Three inductive switches on a machine's deck report a moving table's home position and both ends of its travel. Design the target that passes over them. It rides on the side of an aluminium block under the table.

Take the block's side face as datum, at the level of its underside and at its middle along the travel.
- The face has two M4 threads, 25 mm up and 12 mm either side of the middle.
- The switches' top faces lie 34 mm below the datum, and their centres 27 mm out from the face. Each is 18 mm wide and 36 mm long, and senses steel up to 8 mm away.
- Cables, 4 mm thick, rise 55 mm out from the face.

The end switches sit 23 mm beyond the table's range and must trip 3 mm past it. Speed is 200 mm/s. There is no load, but some metal dust. One per machine, twelve a year.

An inductive switch needs a flat piece of steel above it, and the block offers a vertical face. One bend joins the two. The flag is laser cut from 2 mm galvanised steel, which the switches sense and which needs no paint.

The upright leg is screwed to the block through two 4.5 mm holes. The lower leg reaches 37 mm out, covers the full width of the switch and stays 16 mm short of the cables. Its underside runs 3 mm above the switches, well inside their 8 mm range and with room for dust.

The length along the travel sets the trip point. At 40 mm, the leading edge is 20 mm ahead of the middle, so it reaches a switch's centre when the table is 23 - 20 = 3 mm past its range.

The model, in build123d:

```python
"""Y flag. The origin lies at the block's underside, in the middle of its width and length; the side face that carries the flag is at x = 45."""

from functools import cache
from itertools import pairwise
from build123d import *

UP = (0, 0, 1)
LEFT = (-1, 0, 0)
CUT = Mode.SUBTRACT


def both(half, middle=0):
    return middle - half, middle + half


def grid(xs, ys, zs):
    """All points of these coordinates; each is one number or several."""
    xs, ys, zs = (v if isinstance(v, (tuple, list)) else (v,) for v in (xs, ys, zs))
    return [(x, y, z) for x in xs for y in ys for z in zs]


CLEAR = {3: 3.4, 4: 4.5, 5: 5.5, 6: 6.6, 8: 9, 10: 11, 16: 17.5}
FRAME_Z = (120, 740)
DECK_T = 20
DECK_Z = FRAME_Z[1] + DECK_T
SEAT_DEPTH = 3
GUIDE = {30: (28, 26, 20.5, 45, 6, 60, 98, 70, 40, 10), 35: (34, 29, 25, 55, 7.5, 70, 112, 80, 50, 12)}
FLAG_W = 40
FLAG_T = 2
SEAT_Z = DECK_Z - SEAT_DEPTH
RISER_Z = SEAT_Z + GUIDE[35][3]
RISER_W = 90
FLAG_HOLES = grid(RISER_W / 2, both(12), 25)
SENSOR = 18


def frame(point, z_way, x_way=None):
    return Location(Plane(origin=point, z_dir=z_way, x_dir=x_way))


def spots(points, way):
    return [frame(p, way) for p in points]


def boss(points, way, d, high, mode=Mode.ADD):
    with Locations(*spots(points, way)):
        Cylinder(d / 2, high, align=(Align.CENTER, Align.CENTER, Align.MIN), mode=mode)


def drill(points, face, d, depth):
    """Holes that enter at points, in a face that looks toward face."""
    boss(points, -Vector(face), d, depth, CUT)


def pull(sketch, axis, span, mode=Mode.ADD):
    """Extrudes a sketch along "X" (drawn in y, z), "Y" (in x, z) or "Z" (in x, y) over span."""
    plane = {"X": Plane.YZ.offset(min(span)), "Y": Plane.XZ.offset(-max(span)), "Z": Plane.XY.offset(min(span))}[axis]
    add([Solid.extrude(plane * face, plane.z_dir * abs(span[1] - span[0])) for face in sketch.faces()], mode=mode)


def outline(*corners):
    """A sketch through corners (u, v); a third number rounds that corner."""
    with BuildSketch() as sketch:
        Polygon(*[c[:2] for c in corners], align=None)
        for u, v, r in (c for c in corners if len(c) == 3):
            fillet(sketch.vertices().sort_by_distance((u, v, 0))[0], r)
    return sketch.sketch


def folded(t, r, *path):
    """The section of a sheet of thickness t whose middle follows path, bent with inner radius r."""
    path = [Vector(p) for p in path]
    normals = [(b - a).normalized().cross(Vector(UP)) for a, b in pairwise(path)]
    sides = []
    for side in (1, -1):
        bends = [(*tuple(p + (m + n) * (side * t / 2 / (1 + m.dot(n))))[:2], r + t * (side * m.cross(n).Z > 0)) for p, (m, n) in zip(path[1:], pairwise(normals))]
        sides.append([tuple(path[0] + normals[0] * (side * t / 2))[:2], *bends, tuple(path[-1] + normals[-1] * (side * t / 2))[:2]])
    return outline(*sides[0], *sides[1][::-1])


@cache
def make_y_flag():
    t, x, z = FLAG_T, RISER_W / 2 + FLAG_T / 2, DECK_Z + SENSOR + 4 - RISER_Z
    with BuildPart() as part:
        pull(folded(t, t, (x, 35), (x, z), (x + 36, z)), "Y", both(FLAG_W / 2))
        drill(FLAG_HOLES, LEFT, CLEAR[4], t)
    return part.part


result = make_y_flag()
```
